Round sockets on a servo motor have 40 mm square flanges, and each flat joint beneath them must keep out dust, oil mist and water jets. Centred on the socket's axis, the body that passes through is 27 mm across, the openings beside the joints are 30 to 36 mm, and four M3 screws on a 32 mm square pull the faces together until 0.85 mm is left between them. The lowest joint lies between the motor's housing and a hollow block. On the housing, a lead's rubber bush, two screw heads and an earth lug stand inside the gasket, within a 29.4 mm circle about the socket's axis. In the block's foot, the cast screw holes are 5.4 mm wide and come within 1.5 mm of its opening. Three joints a motor make 15,000 seals a year.

The faces are flat, so the seal can be flat too: nitrile sheet, which stands oil, cut with a steel-rule die. No rubber mould is needed.

Sheet of 1 mm closes to 0.85 mm, a squeeze of 15%. The outline is 42 mm square with 3 mm corners, 1 mm proud of the flange all round, so a slightly crooked fit still covers the joint. The 30 mm hole matches the smallest opening and clears the socket's body by 1.5 mm. It clears the bush on the housing by 0.3 mm, a little more than the 0.2 mm that the gasket can shift on its screws.

Four 3.4 mm holes let the M3 screws through and keep the gasket in place during assembly. Nearly 6 mm of rubber lies between each of them and the middle hole, but at the block's foot the faces grip only 1.5 mm of it. Water that creeps down a screw still meets a seal, though a narrow one there.

CAD program (build123d, mm):

```python
"""Socket gasket."""

from build123d import *

SOCKET_PITCH = 32
SOCKET_HOLE = 30
GASKET_W = 42
GASKET_T = 1
CLEAR = {3: 3.4, 4: 4.5, 5: 5.5}
UP = (Align.CENTER, Align.CENTER, Align.MIN)
CUT = Mode.SUBTRACT


def square_of(pitch, u=0, v=0):
    return [(u + a * pitch / 2, v + b * pitch / 2) for a in (-1, 1) for b in (-1, 1)]


def disc(d, z0, z1, mode=Mode.ADD):
    with Locations((0, 0, z0)):
        Cylinder(d / 2, z1 - z0, align=UP, mode=mode)


def holes(points, d, z0, z1):
    with Locations(*points):
        disc(d, z0, z1, CUT)


def pad(plane, w, h, length, radius=0, taper=0, at=((0, 0),), mode=Mode.ADD):
    """Rectangles on a plane, extruded with draft."""
    with BuildSketch(plane) as sketch:
        with Locations(*at):
            RectangleRounded(w, h, radius) if radius else Rectangle(w, h)
    extrude(sketch.sketch, length, taper=taper, mode=mode)


with BuildPart() as gasket:
    pad(Plane.XY, GASKET_W, GASKET_W, GASKET_T, 3)
    disc(SOCKET_HOLE, 0, GASKET_T, CUT)
    holes(square_of(SOCKET_PITCH), CLEAR[3], 0, GASKET_T)

result = gasket.part
```
